Three air cylinders lift one steel bar together. Each moves a vertical guide rod beside it, and the three rods must rise in step even if one cylinder lags. Design the link between their lower ends.

- Rods: 20 mm across, in one row, 365 mm apart, each with an M10 thread in its lower end face.
- Load: one cylinder pushes with 480 N while its neighbour is stuck.
- Stroke: 40 mm.
- Room: with the rods down, a floor lies 51 mm below their ends, and screw heads must fit in as well. With the rods up, their guides begin 9 mm above their ends.
- The rods' spacing may be out by a few tenths of a millimetre, and the link must not force them sideways.
- Coolant drips through from above.
- 80 a year.

Bending between two rods sizes this link. If one end lags, 480 N acts on a lever of 365 mm, which makes 175 N m. A flat bar 30 mm wide and 20 mm high sees 138 MPa at the hole, where 19 mm of width is left. S235 carries that, and the end gives way by about 2 mm at most.

The bar is sawn from flat stock to 760 mm, 15 mm beyond the outer holes' centres, and zinc plated. It needs nothing more than three drilled holes.

These are 11 mm for M10 screws, so each rod can find its own place within half a millimetre before the screws are tightened. Bar and screw heads take 30 mm of the 51 mm below the rods.

CAD program (CadQuery, mm):

```python
"""Tie bar."""

import cadquery as cq

CLEAR = {3: 3.2, 5: 5.5, 6: 6.6, 8: 9, 10: 11, 12: 13.5}  # clearance holes
PAIR_PITCH = 365
TIE_BAR_W = 30
TIE_BAR_T = 20

result = (
    cq.Workplane("XY")
    .box(2 * PAIR_PITCH + TIE_BAR_W, TIE_BAR_W, TIE_BAR_T)
    .faces(">Z")
    .workplane(origin=(0, 0, 0))
    .pushPoints([(k * PAIR_PITCH, 0) for k in (-1, 0, 1)])
    .hole(CLEAR[10])
)
```
